The clear lid of a small bench centrifuge swings on one pin at the rear.

- Sizes run from the middle of the hinge, along its axis.
- Two plastic cheeks on the housing, from 25.5 to 29.1 mm to each side, have 3.98 mm holes and must hold the pin fast.
- Four lid knuckles, centred 11.6 and 23.5 mm to each side, turn on it through 97 degrees. Their holes are 4.2 mm and packed with damping grease.
- A torsion spring with a 4.8 mm bore lies round the pin between the inner knuckles.
- The pin is driven in last, from one side, and may not stand out of the cheeks.
- Worst load: 8 N on the open lid's front edge, 175 mm from the axis, against stops 9.5 mm from it. That puts 8 x 175 / 9.5 = 147 N on the stops, and 147 + 8 = 155 N on the pin between them and the load.
- Wiped with 70% ethanol.
- 10,000 a year.

The pin must grip in the cheeks, let the lid turn and find its way through a row of loose parts. At 4.0 mm across it presses into the 3.98 mm cheek holes and leaves the knuckles 0.2 mm of play for their grease.

If the four knuckles share the 155 N equally, the bending moment in the middle is 77.5 x 27.3 - 38.75 x (23.5 + 11.6) = 756 N mm. Over a section modulus of 6.28 mm³ that gives 120 MPa, below the roughly 205 MPa at which soft 304 yields. This steel also bears the ethanol.

It is cut from wire and pointed in a header. The point narrows to 3.2 mm over 1 mm, so it still enters a cheek hole that lies nearly 0.4 mm off line. The other end has a 0.3 mm bevel, and a knurl is rolled there to grip the cheek on the side it is driven in from. A length of 58 mm keeps both ends just inside the cheeks.

The part in build123d (millimetres):

```python
"""Hinge pin."""

from functools import cache
from build123d import *

PIN_D = 4
PIN_L = 58
PIN_PROFILE = [(0, 0), (PIN_D / 2 - 0.4, 0), (PIN_D / 2, 1), (PIN_D / 2, PIN_L - 0.3), (PIN_D / 2 - 0.3, PIN_L), (0, PIN_L)]


def turned(*corners):
    """A solid of revolution about z through (radius, z) corners; a third number rounds that corner."""
    with BuildPart() as solid:
        with BuildSketch(Plane.XZ) as profile:
            Polygon(*[c[:2] for c in corners], align=None)
            for r, z, radius in (c for c in corners if len(c) == 3):
                fillet(profile.vertices().sort_by_distance((r, z))[0], radius)
        revolve(axis=Axis.Z)
    return solid.part


@cache
def make_hinge_pin():
    """Knurled at its top end, where it is driven into one cheek; the knurl is not modelled. z runs from the pointed end, 29 mm from the middle of the hinge."""
    return turned(*PIN_PROFILE)


result = make_hinge_pin()
```
